What is needed: a piece that keeps a turning bearing sleeve in its housing. Distances are from the housing's end face and the sleeve's axis.
- Housing: end face about 49 mm across, with two M3 threads opposite each other on a 39 mm circle. A pocket in this face reaches 21 mm from the axis and must be covered against chips.
- Sleeve: its flange, 33 mm across and 3 mm thick with a 0.5 mm chamfer on its outer edge, lies on the face and turns 90° by hand. Beyond it a neck of 24 mm, set 1.8 mm off the axis, swings with it.
- A collar turns past, starting 8.2 mm from the face.
- Thrust: 360 N outward through the flange.
- The sleeve should have under 0.1 mm of end play.
- It is in the operator's view.
- Yearly need 2,000.

A plain turned ring does it all. Free-cutting steel suits the lathe, and satin chrome the view.

The recess is 33.2 mm across and 3.04 mm deep, so the 3 mm flange turns with 0.04 mm of end play when the ring is screwed hard to the housing. No shims are needed. Beyond it the hole is 30 mm, leaving a lip over the flange's edge. Allowing for the flange's chamfer, 360 N rests on about 97 mm², under 4 MPa. The off-centre neck reaches 13.8 mm and clears the 15 mm radius.

At 47 mm outside the ring covers the pocket. It is 8 mm thick, 0.2 mm short of the collar, so the M3 heads are sunk 3.5 mm and nothing catches. Each screw carries 180 N.

CAD program (CadQuery, mm):

```python
"""Index ring."""

import cadquery as cq

END_PLAY = 0.04
GAP = 0.2  # the recess over the flange, on the diameter
EDGE = 0.5  # chamfer of turned edges
SLEEVE_D = 30
FLANGE_D = 33
FLANGE_T = 3
RING_D, RING_T = 47, 8
RING_SCREW_R, RING_SCREW_ANGLE = 19.5, 120
CAP = {3: (5.5, 2.5, 3.4, 6), 4: (7, 3, 4.5, 8), 5: (8.5, 4, 5.5, 9.5), 6: (10, 5, 6.6, 11), 8: (13, 6, 9, 15)}
RING_CBORE = 3.5

seat = FLANGE_T + END_PLAY
ring = (
    cq.Workplane("XZ")
    .polyline([
        ((FLANGE_D + GAP) / 2, 0),
        (RING_D / 2, 0),
        (RING_D / 2, RING_T - EDGE),
        (RING_D / 2 - EDGE, RING_T),
        (SLEEVE_D / 2, RING_T),
        (SLEEVE_D / 2, seat),
        ((FLANGE_D + GAP) / 2, seat),
    ])
    .close()
    .revolve(360, (0, 0), (0, 1))
    .faces(">Z")
    .workplane(origin=(0, 0, RING_T))
    .polarArray(RING_SCREW_R, RING_SCREW_ANGLE, 360, 2)
    .cboreHole(CAP[3][2], CAP[3][3], RING_CBORE)
)

result = ring
```
